Servos in a drone's wing come out through hatches in the 0.8 mm plywood lower skin, and behind each 64 × 73 mm opening a bonded surround must give the cover something to sit on and screw into. All centred on that opening, the cover is 63 × 72 mm and 2 mm thick, has 2.4 mm holes on a 54.6 × 63.6 mm pattern for 2.2 mm tapping screws, and carries a servo package of 44.5 × 56 mm over all that has to pass through. The servo's case takes up only the middle 40 mm of the 56; past it stand just the lugs and their posts, within 10 mm of the lengthwise centre line. The servo reacts up to 3.5 N m on the cover, tipping it along its longer side; hatches are opened for service, and with four per aircraft the need is 80 a year.

Screws that are undone for service need more depth than a 0.8 mm skin offers. The frame is a flat ring of printed ASA, 6.6 mm thick, which gives a 2.2 mm screw three diameters of thread in a 1.7 mm pilot hole. At full torque, 3.5 / 0.0636 = 55 N falls on two screws, so 28 N each.

The ring measures 73 × 82 mm outside. It laps 4.5 mm under the skin all round for the glue, and so also stiffens the edge of the cut-out.

Its opening is 49 × 58 mm, which passes the servo package with at least 1 mm on each side and leaves a 7 mm ledge under the cover. Corner radii of 8 mm inside keep plenty of plastic around the screws, which sit in the corners. They leave 42 mm of each long side straight, so the 40 mm case clears them. A constant section prints flat without supports.

The model, in CadQuery:

```python
"""Hatch frame."""

import cadquery as cq

WING_SERVO = dict(length=40, below=27, output=10, lug=7)  # standard case, 48 x 10 holes, 25-tooth spline
ARM_TO = 16
COVER_RIM = 7
HATCH_RIM = 5
HATCH_PILOT = 1.7
WING_HATCH_FRAME = 6.6


def plate(us, vs, radius, thickness):
    """A flat piece, with its middle plane at z = 0."""
    return (
        cq.Workplane("XY")
        .center(sum(us) / 2, sum(vs) / 2)
        .box(us[1] - us[0], vs[1] - vs[0], thickness)
        .edges("|Z")
        .fillet(radius)
    )


def hatch_limits(servo, grow=0):
    """The opening that the servo passes through, or, if grow is given, the outline of its cover, widened by grow."""
    grow = grow + COVER_RIM if grow else 0
    xs = -servo["below"] - 2 - grow, ARM_TO + 4 + grow
    ys = servo["output"] - servo["length"] - servo["lug"] - 2 - grow, servo["output"] + servo["lug"] + 2 + grow
    return xs, ys


def hatch_screws(servo):
    xs, ys = hatch_limits(servo, -4.2)
    return [(x, y) for x in xs for y in ys]


def make_hatch_frame():
    """Bonded inside the lower skin. x counts from the face of the servo's lugs and y from its shaft, so the opening's centre lies at (-4.5, -10)."""
    return (
        plate(*hatch_limits(WING_SERVO, HATCH_RIM), 6, WING_HATCH_FRAME)
        .cut(plate(*hatch_limits(WING_SERVO), 8, WING_HATCH_FRAME))
        .faces(">Z")
        .workplane(origin=(0, 0, 0))
        .pushPoints(hatch_screws(WING_SERVO))
        .hole(HATCH_PILOT)
    )


result = make_hatch_frame()
```
